- Job: tie a smoker's wire cage to the bracket behind its can. Radii and positions are from the can's axis.
- Cage bars: ten steel wires, 2.5 mm thick, centre radius 60.5 mm, spread over 128° either side of the front. This part joins them from inside, sinking in 0.3 mm.
- Can: radius 51 mm, hot; keep 5 mm of air.
- Bracket: two wings of 0.8 mm sheet, each 26° off the fore-and-aft line and spreading to the rear. Each has a 3 mm hole, 59 mm behind the axis and 18.3 mm to the side.
- The cage slides up from below, past the wings, before it is tied.
- The tie must hold when the smoker, 12 N, hangs by the cage.
- Outdoors; two a smoker, 200,000 a year.

The part must flex past the wings once and then hold for good, so it is an open ring whose ends are bent over in place. No screws or clips are needed.

I use 2.2 mm S355 wire, which passes the 3 mm holes with room to spare, and plate it with zinc after the cage is welded.

- **Ring:** centre radius 58.45 mm, so it beds 0.3 mm into the bars and stays 6.3 mm off the can. It runs 288° round.
- **Tails:** each leaves the ring straight, 36° from the rear, and runs 19.9 mm to the wing. It meets the sheet only 10° off square, so it threads the hole easily.
- **Ends:** turned 90° behind the wing at a 2.2 mm radius, with 6 mm more straight. They are too long to slip back through the hole.

CAD program (CadQuery, mm):

```python
"""Anchor hoop."""

from math import cos, radians, sin, tan
import cadquery as cq

PLATE = 0.8
CAN_R = 51
WIRE, HOOP_WIRE, WELD_SINK = 2.5, 2.2, 0.3
GUARD_R = 60.5  # to the middle of the uprights
TAIL_ANGLE = 36
ANCHOR_END = 6  # bent over behind the bracket's wing
WELD_ANGLE, WELD_LAND = 10, 4  # the back lies on the barrel along two rows of spot welds
WING_ANGLE = 64
HOOP_R = GUARD_R - (WIRE + HOOP_WIRE) / 2 + WELD_SINK


def sind(angle):
    return sin(radians(angle))


def cosd(angle):
    return cos(radians(angle))


BACK = (CAN_R - PLATE) * tan(radians(WELD_ANGLE / 2))  # from the middle, and from a row of welds, to the bend between them
PLATE_BEND = 1.5 * PLATE
WING_X = CAN_R + PLATE / 2 - (BACK + WELD_LAND) * sind(WELD_ANGLE) + PLATE_BEND * (2 * cosd(WELD_ANGLE) - 1 - cosd(WING_ANGLE))
WING_Y = BACK + (BACK + WELD_LAND) * cosd(WELD_ANGLE) + PLATE_BEND * (2 * sind(WELD_ANGLE) + sind(WING_ANGLE))
WING_ROOT = cq.Vector(  # across and along a hoop's tail
    WING_X * cosd(TAIL_ANGLE) + WING_Y * sind(TAIL_ANGLE),
    WING_Y * cosd(TAIL_ANGLE) - WING_X * sind(TAIL_ANGLE),
    0,
)
WING_SKEW = WING_ANGLE + TAIL_ANGLE - 90  # how far off square the tail meets the wing
ANCHOR_OUT = (HOOP_R - WING_ROOT.x) / cosd(WING_SKEW)  # the tail meets the wing so far from its root
TAIL = ANCHOR_OUT * sind(WING_SKEW) - WING_ROOT.y


def tail_point(side, along, z=0):
    """A point so far along the tail that leaves the ring at y > 0 (side 1) or y < 0 (side -1)."""
    return cq.Vector(
        HOOP_R * cosd(TAIL_ANGLE) + along * sind(TAIL_ANGLE),
        side * (HOOP_R * sind(TAIL_ANGLE) - along * cosd(TAIL_ANGLE)),
        z,
    )


def tail_points(side):
    """From the ring to the tip: the tail's root, the bend's start, middle and end, and the tip."""
    r = HOOP_WIRE
    return [
        tail_point(side, 0),
        tail_point(side, TAIL),
        tail_point(side, TAIL + r * sind(45), r * cosd(45) - r),
        tail_point(side, TAIL + r, -r),
        tail_point(side, TAIL + r, -r - ANCHOR_END),
    ]


def hoop_path():
    """Round the can's front, and straight on toward both wings of the bracket."""
    root, bend_start, bend_middle, bend_end, tip = tail_points(1)
    root_2, bend_start_2, bend_middle_2, bend_end_2, tip_2 = tail_points(-1)
    return cq.Wire.assembleEdges([
        cq.Edge.makeLine(tip, bend_end),
        cq.Edge.makeThreePointArc(bend_end, bend_middle, bend_start),
        cq.Edge.makeLine(bend_start, root),
        cq.Edge.makeThreePointArc(root, cq.Vector(-HOOP_R, 0, 0), root_2),
        cq.Edge.makeLine(root_2, bend_start_2),
        cq.Edge.makeThreePointArc(bend_start_2, bend_middle_2, bend_end_2),
        cq.Edge.makeLine(bend_end_2, tip_2),
    ])


path = hoop_path()
diameter = HOOP_WIRE

result = (
    cq.Workplane("XY", origin=path.startPoint().toTuple())
    .circle(diameter / 2)
    .sweep(path)
)
```
